- Closes the rear of a servo motor over its resolver and plugs, and carries the signal receptacle. Fitters remove it for repairs.
- Datum: rim face z = 0, shaft axis, z pointing away from the motor. Left is as seen from behind the motor.
- Rear shield: 80 mm square face, its corners turned off to 98 mm across, with a round spigot, 73.4 mm across, entering about 2 mm. A 5 mm notch at the spigot's left side must allow one position only. A 0.5 mm gasket lies between.
- Shield threads: four M3, 7.5 mm deep, on an 87 mm circle at 45°.
- Leads inside loop out to z = 29. The connection board, 48.5 mm wide, reaches 35.6 mm below the axis at z = 4.6 to 6.2.
- Receptacle on top: centre z = 18.1, 15 mm left of the axis, 25 mm square foot, four M2.5 x 6 screws on a 20 mm square, foot 3 mm thick, seal 19 mm inside. Eight leads pass through a snap-in bush for a 14 mm hole, which grips a wall of up to 5.1 mm.
- Splashed factory surroundings; 3,000 a year; any mould in two halves without slides.

A closed box with bosses and a thick pad is a natural die casting, so this is A380 with 3 mm walls, 34 mm deep. That leaves 31 mm inside for the leads. Only the rim and the receptacle's seat are milled. The drafted top has fallen to about 39.5 mm from the axis at the far end, so the seat is cut at 39.4 mm to clean up all over. At the rim this cut leaves 2.4 mm of the top wall, still enough for a die casting.

The screw heads sit 20 mm down in cored pockets. An M3 x 20 then reaches 5.6 mm into the shield, where a screw through the full depth would have to be twice as long.

Inside, the top is thickened to at least 4.4 mm under the receptacle. A deeper rib, at least 7.1 mm thick, gives two of its screws blind threads; the other two go through and need sealing with thread lock. A 4 mm rib along the left wall enters the spigot's notch, so the cover cannot go on turned.

CAD program (CadQuery, mm):

```python
"""Cover."""

from math import cos, radians, sin, tan
import cadquery as cq

BODY, BODY_CORNERS = 80, 98
HOUSING_X, HOUSING_L = 15, 125
SHIELD_X, SHIELD_T = HOUSING_X + HOUSING_L, 11.5
GASKET_T, GASKET_SQUEEZE = 0.5, 0.1
COVER_X, COVER_L = SHIELD_X + SHIELD_T + GASKET_T - GASKET_SQUEEZE, 34
STOCK = 0.5
DRAFT = 1.5
TAP_DRILL = {2.5: 2.05, 3: 2.5, 4: 3.3}
CLEARANCE = {2.5: 2.9, 3: 3.4, 4: 4.5}
COVER_PCD, COVER_WALL, COVER_DRAFT, COVER_EDGE_R, COVER_TOP = 87, 3, 0.85, 2.5, 39.4
COVER_BOSS_D, COVER_HEAD_D, COVER_HEAD_DEPTH = 10, 5.9, 20
COVER_PAD, COVER_RIB, COVER_PAD_AT, COVER_WAY_D = 35, 32.3, 5, 14
COVER_KEY_R = 34.6
COVER_KEY_W = 4
FOOT = 25
FOOT_HOLES = 20
FOOT_THREAD = 5
FOOT_DEPTH = 6
SIGNAL_X = 170
SIGNAL_Y = -15


def polar(r, angle):
    return r * cos(radians(angle)), r * sin(radians(angle))


def circle_of(d, count, start):
    return [polar(d / 2, start + 360 * k / count) for k in range(count)]


def quartered(u, v):
    return [(u, v), (-u, v), (-u, -v), (u, -v)]


def lean(depth, angle):
    return depth * tan(radians(angle))


COVER_SCREWS = circle_of(COVER_PCD, 4, 45)
FOOT_SCREWS = quartered(FOOT_HOLES / 2, FOOT_HOLES / 2)


def clipped_square(side, corners, blend):
    """The frame's outline: a square with its corners turned off."""
    return cq.Sketch().rect(side, side).circle(corners / 2, mode="i").vertices().fillet(blend)


def tapped_hole(d, thread, depth):
    """The room of a blind tapped hole under y = 0, with its drill point."""
    r = TAP_DRILL[d] / 2
    return (
        cq.Workplane("XY")
        .polyline([(0, 0), (d / 2, 0), (d / 2, -thread), (r, -thread), (r, -depth), (0, -depth - lean(r, 20))])
        .close()
        .revolve(360, (0, 0), (0, 1))
    )


def top_plane(height):
    """The top face of a piece on the axis: u along the axis, v across."""
    return cq.Workplane("ZX", origin=(0, height, 0))


def cover_casting():
    depth = COVER_L - COVER_WALL
    casting = (
        cq.Workplane("XY", origin=(0, 0, -STOCK))
        .placeSketch(clipped_square(BODY, BODY_CORNERS, 4))
        .extrude(COVER_L + STOCK, taper=COVER_DRAFT)
        .faces(">Z")
        .edges()
        .fillet(COVER_EDGE_R)
    )

    # Room inside, round four screw bosses
    inside = BODY - 2 * COVER_WALL
    boss = COVER_SCREWS[0][0] + COVER_BOSS_D / 2
    room = (
        cq.Sketch()
        .rect(inside, inside)
        .rarray(2 * boss, 2 * boss, 2, 2)
        .rect(2 * COVER_BOSS_D, 2 * COVER_BOSS_D, mode="s")
        .reset()
        .vertices("<X or >X or <Y or >Y")
        .fillet(3)
        .reset()
        .vertices(cq.selectors.BoxSelector((-30, -30, -1), (30, 30, 1)))
        .fillet(COVER_BOSS_D / 2)
        .reset()
    )
    casting = casting.cut(
        cq.Workplane("XY", origin=(0, 0, -STOCK))
        .placeSketch(room)
        .extrude(depth + STOCK, taper=2 * COVER_DRAFT)
        .faces(">Z")
        .edges()
        .fillet(1.5)
    )

    # Pad under the signal connector, deeper for its two blind screws
    for y, under, width in ((SIGNAL_Y, COVER_PAD, FOOT + 1), (SIGNAL_Y - FOOT_HOLES / 2, COVER_RIB, 5)):
        pad = (
            cq.Workplane("YZ", origin=(y, 0, 0))
            .polyline([
                (under, COVER_PAD_AT),
                (BODY / 2 - 2, COVER_PAD_AT),
                (BODY / 2 - 2, depth + 1),
                (under - lean(depth, DRAFT), depth + 1),
            ])
            .close()
            .extrude(width, both=True)
            .edges("|X")
            .edges("<Z")
            .edges("<Y")
            .fillet(1)
        )
        flare = width / 2 + lean(COVER_L, DRAFT)
        sides = (
            cq.Workplane("XZ")
            .polyline([(y - width / 2, 0), (y + width / 2, 0), (y + flare, COVER_L), (y - flare, COVER_L)])
            .close()
            .extrude(BODY, both=True)
        )
        casting = casting.union(pad.intersect(sides))

    # Key rib along one wall
    key_l = BODY / 2 - 2 - COVER_KEY_R
    grow = lean(depth + 1, DRAFT)
    key_foot = cq.Sketch().rect(key_l, COVER_KEY_W).vertices().fillet(0.6).reset()
    key_root = cq.Sketch().rect(key_l + 2 * grow, COVER_KEY_W + 2 * grow).vertices().fillet(0.6 + grow).reset()
    key = (
        cq.Workplane("XY", origin=(-COVER_KEY_R - key_l / 2, 0, -STOCK))
        .placeSketch(key_foot, key_root.moved(cq.Location(cq.Vector(0, 0, depth + 1))))
        .loft(ruled=True)
    )
    casting = casting.union(key)

    # Cored pockets for the screw heads
    heads = (
        cq.Workplane("XY", origin=(0, 0, COVER_L))
        .pushPoints(COVER_SCREWS)
        .circle(COVER_HEAD_D / 2 + lean(COVER_HEAD_DEPTH, 2))
        .extrude(-COVER_HEAD_DEPTH, taper=2)
    )
    return casting.cut(heads)


machined = (
    cq.Workplane("XY", origin=(0, -BODY, 0))
    .box(2 * BODY, BODY + COVER_TOP, 2 * COVER_L, centered=(True, False, False))
)
cover = cover_casting().intersect(machined)
cover = cover.cut(cq.Workplane("XY").pushPoints(COVER_SCREWS).circle(CLEARANCE[3] / 2).extrude(COVER_L))

signal = SIGNAL_X - COVER_X
way_depth = COVER_TOP - COVER_PAD + 2
cover = cover.cut(
    top_plane(COVER_TOP).center(signal, SIGNAL_Y).circle(COVER_WAY_D / 2).extrude(-way_depth)
)
cover = cover.cut(
    top_plane(COVER_TOP)
    .pushPoints([(signal + u, SIGNAL_Y + v) for u, v in FOOT_SCREWS if v > 0])
    .circle(2.5 / 2)
    .extrude(-way_depth)
)
for u, v in FOOT_SCREWS:
    if v < 0:
        cover = cover.cut(
            tapped_hole(2.5, FOOT_THREAD, FOOT_DEPTH).translate((SIGNAL_Y + v, COVER_TOP, signal + u))
        )

result = cover
```
